A suspension rocker swings on the end of a fixed axle, and this part keeps it from sliding off. The axle's journal is 20 mm in diameter and ends, after a 1 mm chamfer, in an 18 mm face with a central M8 thread; round it lies the flange of the rocker's plain bush, 30 mm in outside diameter, whose face stands 0.2 mm short of the journal's end when the rocker is centred in its end play. In a corner the rocker pushes outwards with up to about 350 N, while it swings 3° each way. It works close to a floor that is mopped daily. Each robot has two, so 400 are needed a year.

All this needs is a washer that is wider than the bush and clamps on the journal, not on the bush. I make it 32 mm across, so it covers the 30 mm flange all round, with a 9 mm hole for an M8 screw. It bears on the journal's end, so tightening the screw leaves the end play as it is.

The push acts at most 6 mm outside the edge of the journal's 18 mm end face: 350 × 6 / (π × 18) = 37 N mm per mm of edge, and in 4 mm plate 6 × 37 / 4² = 14 MPa. Mild steel is ample. It is laser-cut, tumbled so that no burr rubs on the bush, and zinc plated against mop water.

The part in CadQuery (millimetres):

```python
"""Axle cap."""

import cadquery as cq

CLEAR = {3: 3.4, 4: 4.5, 5: 5.5, 6: 6.6, 8: 9}  # clearance holes, ISO 273 medium
PIVOT_CAP_D = 32
PIVOT_CAP_T = 4
outer = PIVOT_CAP_D
inner = CLEAR[8]
length = PIVOT_CAP_T

result = cq.Workplane("XY").circle(outer / 2).circle(inner / 2).extrude(length)
```
